A small driverless tractor carries each drive wheel on an upright side member of its chassis. Design that member. Datum: axle centre; forward and up positive, in mm.

- Chassis pan: underside at +100.
- Rear end plate: front face at −206, from +40 to +100 high.
- Two 3 mm cross walls meet the inner side, starting at −82 and +122, from −70 to +75 high.
- Wheel bearing housing outside: Ø120 flange, four M8 on a 95 circle, screwed into a gearbox inside. The gearbox's Ø51.95 pilot passes through and centres the housing.
- Gearbox: 140 square. An 80 square motor runs forward of it to +293 and needs air. Its 52 long brake lever, at +261, is turned by hand from outside.
- Lowest point: −110.
- Wheel plane 121 outside the member; 500 N up and 400 N sideways at the ground, 220 below the axle.
- Wet grass, stones; 120 a year.

The wheel tries to bend this member out of its plane, while gearbox, motor and lever need openings in it. A flat plate does both: 5 mm S235, laser cut, welded to pan, end plate and cross walls, then powder coated.

Up at the pan, weight and scrub give 500 × 0.121 + 400 × 0.32 = 189 N m. If only the 200 mm between the cross walls carried it, the stress would be 189,000 / (200 × 5² / 6) = 227 MPa, just under the steel's 235; the cross walls and the rest of the plate share it.

The axle hole is 52.5 mm, loose on the pilot, so welding distortion can't push the housing off the gearbox's centre. Four 9 mm holes pass the M8 screws.

A 210 × 90 slot runs from +130 to +340. It starts just ahead of the front cross wall, cools the motor and lets a hand turn the lever. The lower edge at −90 covers the gearbox's side, then slopes up at both ends. The three corners along that edge are rounded to 15 mm.

The model, in CadQuery:

```python
"""Cheek. Origin on the axle"""

from math import sqrt
import cadquery as cq

SIDES = (-1, 1)
PLATE = 5
SLAB = 8
CLEAR = {3: 3.4, 4: 4.5, 5: 5.5, 6: 6.6, 8: 9, 10: 11, 12: 13}
B6205 = (25, 52, 15, 33.6)
CART_PCD = 95
AXLE_Y = 1520
DRIVE_D = 440
AXLE_Z = DRIVE_D / 2
TUB_Z = 320
TUB_REAR = 1306
CHEEK_LOW = 130
CHEEK_FRONT = 1945
BELLY = (1405, 1435, 1865, CHEEK_FRONT)  # places along the tractor that set the lower edge's corners
END_PLATE_LOW = 245


def square(pcd):
    """Four holes on a pitch circle."""
    return [(a * pcd / sqrt(8), b * pcd / sqrt(8)) for a in SIDES for b in SIDES]


rear = TUB_REAR + SLAB
outline = [(rear, TUB_Z), (rear, END_PLATE_LOW + 15), (BELLY[0] - 10, END_PLATE_LOW + 15), (BELLY[1] - 8, CHEEK_LOW), (BELLY[2] + 8, CHEEK_LOW), (CHEEK_FRONT, TUB_Z - 25), (CHEEK_FRONT, TUB_Z)]
cheek = (
    cq.Workplane("XY")
    .polyline([(y - AXLE_Y, z - AXLE_Z) for y, z in outline])
    .close()
    .extrude(PLATE)
    .edges("|Z and (not <X) and (not >X)")
    .fillet(15)
    .faces(">Z")
    .workplane(origin=(0, 0, PLATE))
    .hole(B6205[1] + 0.5)
    .pushPoints(square(CART_PCD))
    .hole(CLEAR[8])
    .pushPoints([(235, 0)])
    .slot2D(210, 90)  # air for the motor
    .cutThruAll()
)

result = cheek
```
